An angle encoder reads how far a vehicle's drive has swivelled. It is driven from a steel ring of 144 teeth, module 2, 20°, whose axis is 172 mm from the encoder's. Please design the small wheel on the encoder's shaft. Zero is the top of the encoder's bracket. The shaft is 6 mm across with a flat 0.5 mm deep, and ends at 18 mm. The ring's teeth begin at 4 mm; from 35 mm up they are interrupted by a grease nipple. A flag on the ring hangs just outside the teeth, down to 26 mm, and passes over the small wheel as the ring turns. The ring turns at up to 235°/s and back, with no load but the encoder's own friction. The teeth are open to dust and get no grease. Play should be small, and the wheel must come off with a hand tool. One per vehicle drive, 150 a year.

The centre distance of 172 mm gives 28 teeth, so the encoder turns 5.14 times for each turn of the ring. There is hardly any torque, but the mesh runs dry against steel. PA6 does that without grease. At 150 a year a mould wouldn't pay, so it is turned and hobbed from cast bar.

The wheel starts 1 mm above the bracket and is 20 mm high. The lower 8 mm is a plain hub, 25 mm across, with an M4 set screw that bears on the shaft's flat. The upper 12 mm carries the teeth, thinned by 0.15 mm so they don't bind if the ring runs slightly out. They end at 21 mm, 5 mm below the flag and well below the nipple.

The bore goes right through, so it can be reamed in one pass.

The part in CadQuery (millimetres):

```python
"""Encoder pinion. Z = 0 is the hub's lower face, 1 mm above the top of the bracket."""

import math
import cadquery as cq

ENCODER_SHAFT = 6
RING_MODULE = 2
BLUE_TEETH = 28
RING_BACKLASH = 0.15
BLUE_HUB = 25
BLUE_HUB_L = 8
BLUE_W = 12
BLUE_SET_SCREW = 4


def tip_d(module, teeth):
    return module * (teeth + 2)


def tooth_gaps(module, teeth, backlash, z, width):
    """The gaps between involute spur teeth of 20 degrees, with a tooth on +X."""
    pressure = math.radians(20)
    pitch_r = module * teeth / 2
    base, past_tip, root = pitch_r * math.cos(pressure), pitch_r + 1.1 * module, pitch_r - 1.25 * module
    middle = (base + past_tip) / 2

    def flank(r, side):
        roll = math.acos(min(base / r, 1))
        half = (math.pi * module / 2 + backlash) / (2 * pitch_r) - math.tan(pressure) + pressure + math.tan(roll) - roll
        return r * math.cos(half), side * r * math.sin(half)

    gap = (
        cq.Workplane("XY", origin=(0, 0, z))
        .moveTo(*flank(root, -1))
        .lineTo(*flank(base, -1))
        .threePointArc(flank(middle, -1), flank(past_tip, -1))
        .lineTo(*flank(past_tip, 1))
        .threePointArc(flank(middle, 1), flank(base, 1))
        .lineTo(*flank(root, 1))
        .close()
        .extrude(width)
        .val()
    )
    return cq.Workplane("XY").polarArray(0, 180 / teeth, 360, teeth).eachpoint(lambda loc: gap.moved(loc))


BLUE_D, BLUE_L = tip_d(RING_MODULE, BLUE_TEETH), BLUE_HUB_L + BLUE_W


def make_encoder_pinion():
    hub = cq.Workplane("XY").circle(BLUE_HUB / 2).extrude(BLUE_HUB_L)
    rim = cq.Workplane("XY", origin=(0, 0, BLUE_HUB_L)).circle(BLUE_D / 2).extrude(BLUE_W)
    bore = cq.Workplane("XY").circle(ENCODER_SHAFT / 2).extrude(BLUE_L)
    set_hole = (
        cq.Workplane("XZ", origin=(0, -BLUE_HUB / 2, BLUE_HUB_L / 2))
        .circle(BLUE_SET_SCREW / 2)
        .extrude(-BLUE_HUB / 2)
    )
    return (
        hub.union(rim)
        .cut(bore)
        .cut(tooth_gaps(RING_MODULE, BLUE_TEETH, RING_BACKLASH, BLUE_HUB_L, BLUE_W))
        .cut(set_hole)
    )


result = make_encoder_pinion()
```
